Lid for a 2.6 kg sensor pod that slides under a drone; 30 a year. Datum: floor under the drone's centre, z up, in mm, pod home.

- Pod rim: x ±68, y -80 to 201.5, z 304.7, under a 2 mm foam gasket. You seat at z 306 on M3 threads at x ±62, y -74, 10, 94, 195.5, and x ±22, y 195.5.
- Two rails at x ±49, y -72 to 170, underside z 316. Their 60° dovetail slots are 13 wide at the mouth and 17.6 at z 320.5. The pod enters at the -72 end, where the slots flare over 12 mm to 18 and 22.6.
- Four metal feet, 20 x 40, centred at y -52 and 142, stand on you at z 309.2. M4 screws pass at y -60; 7 mm spigots rise at y 134.
- A lidar, 85 across, pokes out at y -80, axis z 266. Its 72 wide slot in the end wall is open to the rim.

Keep drips out, carry the pod between its feet as it slides, and prevent backward fitting.

Rails, lidar and rim each ask for their own shape on one flat cover, which at 30 a year means printed PA12. The plate is 4 mm thick, hollowed to 2 mm in four pockets with ribs between.

Recesses 0.8 mm deep locate the feet at z 309.2. Holes of 4.5 and 7.6 mm pass their screws and the spigots.

Between the feet, from y -31 to 121, each side has a dovetail rib 14.7 mm wide. It runs loosely in the rail and carries the pod until the second pair of feet enters. Two heels at y -80 rise to z 321.5. When home they stand 1.5 mm clear of the rails; offered backwards, they hit the rail ends first.

A tongue 71.4 mm wide reaches down to z 280 and shuts the lidar's slot. Over the lidar a curved brow stands out 6 mm to shed drips.

The model, in CadQuery:

```python
"""Pod lid."""

import math
import cadquery as cq

CLEAR = {2: 2.4, 2.5: 2.9, 3: 3.4, 4: 4.5}
PRINT_PLAY = 0.3
WALL = 2  # printed walls
BOX_Z = 340
ISOLATOR_H = 15
RAIL_X = 49
RAIL_H = 9
RAIL_Z = BOX_Z - ISOLATOR_H - RAIL_H
DOVE_W = 17.6
DOVE_H = 4.5
DOVE_ANGLE = 60
DOVE_PLAY = 0.5
FOOT = (20, 40)
FOOT_SCREW = -8
FOOT_Y = (-60, 134)
LID_RIB_PLAY, LID_RIB_W, LID_RIB_NOSE = 0.5, 6, (2.5, 10)  # ribs between the feet carry the pod while it slides in
LID_HEEL, LID_HEEL_TOP = (18, 6.5), 321.5  # heels ahead of the near feet meet the rails if the pod is offered the wrong way round
POD_HALF = 66.5
POD_FRONT = -80
POD_BACK = 200
LID_HOLE_D, LID_SINK_D, LID_SINK = 4, 7, 1.2  # wide, for two long printed pieces
LID_Z = 306
LID_H = 4
LID_KEY = 0.8
POD_BAND = 1.5
POD_POST_R = 6
LID_BACK = POD_BACK - POD_POST_R + POD_BAND
LID_SCREWS = [(x, y) for x in (-62, 62) for y in (POD_FRONT + POD_POST_R, 10, 94, LID_BACK)] + [(x, LID_BACK) for x in (-22, 22)]
BROW_R, BROW_L = 49, 6
LIDAR_D = 85
LIDAR_FOOT_D = 70
FRONT_LIDAR_Z = 266
LIDAR_PLAY = 1
LIDAR_SLOT_W, LID_TONGUE_Z = LIDAR_FOOT_D + 2 * LIDAR_PLAY, 280  # the front lidar drops into a slot, which a tongue of the lid shuts
BRACKET_Y = POD_FRONT + WALL
PILLAR_SPIGOT = (7, LID_H - LID_KEY)


def tan(angle):
    return math.tan(math.radians(angle))


FOOT_Z = LID_Z + LID_H - LID_KEY
FOOT_H = RAIL_Z + DOVE_H - DOVE_PLAY - FOOT_Z
FOOT_ROOT = DOVE_W - 2 * DOVE_PLAY / tan(DOVE_ANGLE) - 0.1


def lid_rib():
    """A dovetail from the near foot to the far one, a little under their size."""
    start, end = (y - FOOT_SCREW + way_in * (FOOT[1] / 2 + 1) for y, way_in in zip(FOOT_Y, (1, -1)))
    root, top, (taper, taper_l) = FOOT_ROOT - 2 * LID_RIB_PLAY, FOOT_Z + FOOT_H - PRINT_PLAY, LID_RIB_NOSE
    half = root / 2 - 0.6
    neck, low = root / 2 - DOVE_H / tan(DOVE_ANGLE), top - DOVE_H
    plan = (
        cq.Workplane("XY", origin=(0, 0, LID_Z))
        .polyline([
            (half, start), (half, end - taper_l), (half - taper, end),
            (taper - half, end), (-half, end - taper_l), (-half, start),
        ])
        .close()
        .extrude(top - LID_Z)
    )
    web = cq.Workplane("XY", origin=(0, start, LID_Z + LID_H)).box(
        LID_RIB_W, end - start, top - LID_Z - LID_H, centered=(True, False, False)
    )
    return (
        cq.Workplane("XZ", origin=(0, start, 0))
        .polyline([(root / 2, top), (-root / 2, top), (-neck, low), (neck, low)])
        .close()
        .extrude(start - end)
        .intersect(plan)
        .union(web)
    )


top, rib = LID_Z + LID_H, lid_rib()
lid = (
    cq.Workplane("XY", origin=(0, POD_FRONT, LID_Z))
    .box(2 * (POD_HALF + POD_BAND), POD_BACK + POD_BAND - POD_FRONT, LID_H, centered=(True, False, False))
    .edges("|Z")
    .fillet(POD_POST_R)
    .faces(">Z")
    .edges()
    .fillet(2)
)

# hollow between ribs
hollow = (
    cq.Workplane("XY", origin=(0, (POD_FRONT + POD_BACK) / 2 + 8, LID_Z))
    .rarray(1, 60, 1, 4)
    .rect(2 * RAIL_X - FOOT[0] - 4, 57)
    .extrude(LID_H - WALL)
    .edges("|Z")
    .fillet(4)
)
lid = lid.cut(hollow)

front = cq.Workplane("XZ", origin=(0, POD_FRONT, FRONT_LIDAR_Z))
brow_low = LID_Z - FRONT_LIDAR_Z
brow_half = math.sqrt(BROW_R**2 - brow_low**2)
brow = (
    front.moveTo(-brow_half, brow_low)
    .threePointArc((0, BROW_R), (brow_half, brow_low))
    .close()
    .extrude(BROW_L, both=True)
    .cut(front.circle(LIDAR_D / 2 + LIDAR_PLAY).extrude(BROW_L))
)
tongue = (
    cq.Workplane("XY", origin=(0, POD_FRONT, LID_TONGUE_Z))
    .box(
        LIDAR_SLOT_W - 2 * PRINT_PLAY, BRACKET_Y - PRINT_PLAY - POD_FRONT, LID_Z - LID_TONGUE_Z,
        centered=(True, False, False),
    )
    .cut(front.circle(LIDAR_SLOT_W / 2).extrude(-WALL))
)
heels = (
    cq.Workplane("XY", origin=(0, POD_FRONT, LID_Z))
    .pushPoints([(-RAIL_X, 0), (RAIL_X, 0)])
    .box(*LID_HEEL, LID_HEEL_TOP - LID_Z, centered=(True, False, False))
)
lid = lid.union(brow).union(tongue).union(heels)
for x in (-RAIL_X, RAIL_X):
    lid = lid.union(rib.translate((x, 0, 0)))

keys = (
    cq.Workplane("XY", origin=(0, 0, FOOT_Z))
    .pushPoints([(x, y - FOOT_SCREW) for x in (-RAIL_X, RAIL_X) for y in FOOT_Y])
    .box(FOOT[0] + PRINT_PLAY, FOOT[1] + PRINT_PLAY, LID_KEY, centered=(True, True, False))
)
lid = lid.cut(keys)
for y, d in zip(FOOT_Y, (CLEAR[4], PILLAR_SPIGOT[0] + 2 * PRINT_PLAY)):
    holes = (
        cq.Workplane("XY", origin=(0, 0, LID_Z))
        .pushPoints([(-RAIL_X, y), (RAIL_X, y)])
        .circle(d / 2)
        .extrude(LID_H)
    )
    lid = lid.cut(holes)

lid = (
    lid.copyWorkplane(cq.Workplane("XY", origin=(0, 0, top)))
    .pushPoints(LID_SCREWS)
    .cboreHole(LID_HOLE_D, LID_SINK_D, LID_SINK)
)

result = lid
```
